- Closes the side of a low pallet conveyor where people walk past.
- Needed: two a year.
- Datum: the floor below the first column of screws, on the conveyor's side face.
- Side face: vertical, from 192 to 392 mm high, with a 3 mm top plate above it. M5 threads at 230 and 360 mm, in four columns 550 mm apart.
- Pallet carriers pass 60 mm inside the side face, their underside at 415 mm; a load may overhang them.
- From 1,770 mm along from the datum, a bearing plate stands 15 mm out from the side face, 110 to 392 mm high. It moves away from the datum as the chains are tightened.
- A terminal box on the floor begins 1,930 mm along from the datum.
- Shoes must stay at least 150 mm from the side face near the floor. A gap of 20 to 50 mm is left for sweeping.
- Expect kicks and hands on the edges.

One folded sheet can be both cover and toe guard. From the top it runs straight down to 150 mm, slopes outward, then drops as a lip 190 mm out. That keeps shoes beyond the 150 mm asked for. The lip ends 30 mm above the floor.

The top edge stands at 400 mm. It hides the edge of the top plate and stays 15 mm below the carriers' underside, so an overhanging load clears it.

I choose 3 mm S235, laser-cut and folded. The folds stiffen the toe, which no screw holds. The skirt is 1,875 mm long and runs 110 to 115 mm past the outer screws. It ends 5 mm short of the bearing plate, and well short of the terminal box.

Eight 6.6 mm holes give the M5 screws play over that length. The outer cut edges are broken by 0.4 mm all round, since hands reach them. That alone would leave the sheet's four corners square and sharp, two of them on the toe at ankle height, so they are rounded to a radius of 5 mm in the laser cutting.

The part in FreeCAD (millimetres):

```python
"""Front skirt. The origin is on the floor, in the plane of the side face; the brief's datum, below the first screws, is at y = -2000."""

import FreeCAD as App
import Part
from FreeCAD import Vector

SKIRT_T, SKIRT, FRONT_SKIRT, FRONT_SKIRT_SCREWS = 3, [(0, 150), (190, 90), (190, 30)], (-2110, -235), (-2000, -1450, -900, -350)
SKIRT_SCREW_Z = (230, 360)
EDGE_BREAK = 0.4  # on the cut edges of sheets that a hand meets
CORNER_R = 5  # at the skirt's four corners, two of them at ankle height
RIGHT, REAR = Vector(1, 0, 0), Vector(0, 1, 0)


def folded(points, t, length):
    """Sheet folded along a path, seen from the front; the metal lies to the path's left."""
    radius = t if t < 6 else (1.25 if t < 12 else 1.75) * t
    runs = [(b - a).normalize() for a, b in zip(points, points[1:])]
    lefts = [Vector(-run.z, 0, run.x) for run in runs]
    mitres = [lefts[0], *((a + b) * (1 / (1 + a.dot(b))) for a, b in zip(lefts, lefts[1:])), lefts[-1]]
    behind = [p + m * t for p, m in zip(points, mitres)]
    section = Part.Face(Part.makePolygon([*points, *behind[::-1], points[0]]))
    sheet = section.extrude(REAR * length)
    for k in range(1, len(runs)):
        turns_left = lefts[k - 1].dot(runs[k]) > 0
        outer, inner = (points[k], behind[k]) if turns_left else (behind[k], points[k])
        for corner, r in ((outer, radius + t), (inner, radius)):
            middle = corner + REAR * (length / 2)
            sheet = sheet.makeFillet(r, [e for e in sheet.Edges if e.CenterOfMass.distanceToPoint(middle) < 0.01])
    return sheet


def break_edges(sheet, t):
    """Chamfers the cut edges of a sheet, t thick, on both sides."""
    cut = [face for face in sheet.Faces if 2 * face.Area < t * face.OuterWire.Length]
    return sheet.makeChamfer(EDGE_BREAK, [edge for face in cut for edge in face.Edges if edge.Length > t + 0.01])


def drill(sheet, way, mouths, d, depth):
    """Holes into a face that looks the given way; at a thread's size they are tapped."""
    return sheet.cut([Part.makeCylinder(d / 2, depth, mouth, way * -1) for mouth in mouths])


def skirt(start, end, top, screws):
    """A guard with a toe, along y; it stands out toward +x."""
    piece = folded([Vector(x, start, z) for x, z in [(0, top), *SKIRT]], SKIRT_T, end - start)
    # only the corners' edges are as short as the sheet is thick
    piece = piece.makeFillet(CORNER_R, [e for e in piece.Edges if e.Length < SKIRT_T + 0.01])
    piece = break_edges(piece, SKIRT_T)
    if screws:
        piece = drill(piece, RIGHT, [Vector(SKIRT_T, y, z) for y, z in screws], 6.6, SKIRT_T)
    return piece


result = skirt(*FRONT_SKIRT, 400, [(x, z) for x in FRONT_SKIRT_SCREWS for z in SKIRT_SCREW_Z])
Part.show(result)
```
